Design the corner leg of a floor-standing router table; we need 6,000 a year. Heights are from the floor. A levelling foot with an M10 stem enters the lower end at 46 mm, through a plate cut to suit the leg. Sheet rails lap two adjacent outer faces, each 20 mm from the leg's axis. Their M8 screws sit on the face centre lines at 207, 237, 849 and 877 mm, and reach 14 mm into the leg. The rails carry the worktop at 887 mm; the leg must not touch it. The owner assembles the stand with hand tools, from outside only. Accessories hang on M6 screws at 75, 116 and 584 mm on the same two faces, and at 416 and 584 mm on one inner face. Worst load is 800 N downwards, in a damp, unheated workshop.

The faces fix a 40 mm square. I use S235 tube with a 2 mm wall, sawn to 840 mm, so it ends at 886 mm, 1 mm below the worktop. Less its rounded corners and two rail holes, the section is about 245 mm², and 800 N gives about 3 MPa of direct stress.

The wall is too thin for the rail threads: 2 mm holds 1.6 turns of M8. Each rail screw therefore gets an 11 mm hole for a rivet nut, which is set from outside. The holes are countersunk to 12.4 mm so that the heads lie flush and the rails sit flat. Nuts 13.5 mm long in the two faces meet at the same height, yet stay just over 1 mm apart inside the tube.

The accessory holes are 9 mm, pierced through one wall only. Plain 6.8 mm holes couldn't hold an accessory: an M6 screw would pass freely through them, and no nut can be put behind the wall from outside. All eight therefore take flat-headed M6 rivet nuts, also set from outside. These are shorter and slimmer than the M8 ones, so the three that meet at 584 mm stay apart too. Their holes leave a section of about 236 mm², and the stress is still about 3 MPa. After drilling, the leg is powder coated against damp.

The part in CadQuery (millimetres):

```python
"""Leg. Drawn as the rear right leg; the others are turned in quarters."""

import cadquery as cq

TOP, TABLE_T = 925, 38
UNDER = TOP - TABLE_T
LEG = 40
LEG_R = 5
LEG_LOW = 46
LEG_HIGH = UNDER - 1
LEG_WALL = 2
RIVNUT_D = 11
RIVNUT_HEAD = 12.4
SPARE_D, SPARE_OUTER, SPARE_INNER = 9, (75, 116, 584), (416, 584)  # for M6 rivet nuts
LOWER_Z = 187
LOWER_ROWS = (20, 50)
UPPER_ROWS = (10, 38)
RAIL_ZS = [LOWER_Z + z for z in LOWER_ROWS] + [UNDER - z for z in UPPER_ROWS]

leg = (
    cq.Workplane("XY", origin=(0, 0, LEG_LOW))
    .rect(LEG, LEG)
    .extrude(LEG_HIGH - LEG_LOW)
    .edges("|Z")
    .fillet(LEG_R)
    .faces("<Z or >Z")
    .shell(-LEG_WALL)
)

for normal in ((1, 0, 0), (0, 1, 0)):
    wall = cq.Workplane(cq.Plane((0, 0, 0), (0, 0, 1), normal))
    leg = leg.cut(
        wall.pushPoints([(z, 0) for z in SPARE_OUTER]).circle(SPARE_D / 2).extrude(LEG)
    )
    leg = (
        leg.copyWorkplane(wall.workplane(offset=LEG / 2))
        .pushPoints([(z, 0) for z in RAIL_ZS])
        .cskHole(RIVNUT_D, RIVNUT_HEAD, 90, depth=2 * LEG_WALL)
    )

leg = leg.cut(
    cq.Workplane("XZ")
    .pushPoints([(0, z) for z in SPARE_INNER])
    .circle(SPARE_D / 2)
    .extrude(LEG)
)

result = leg
```
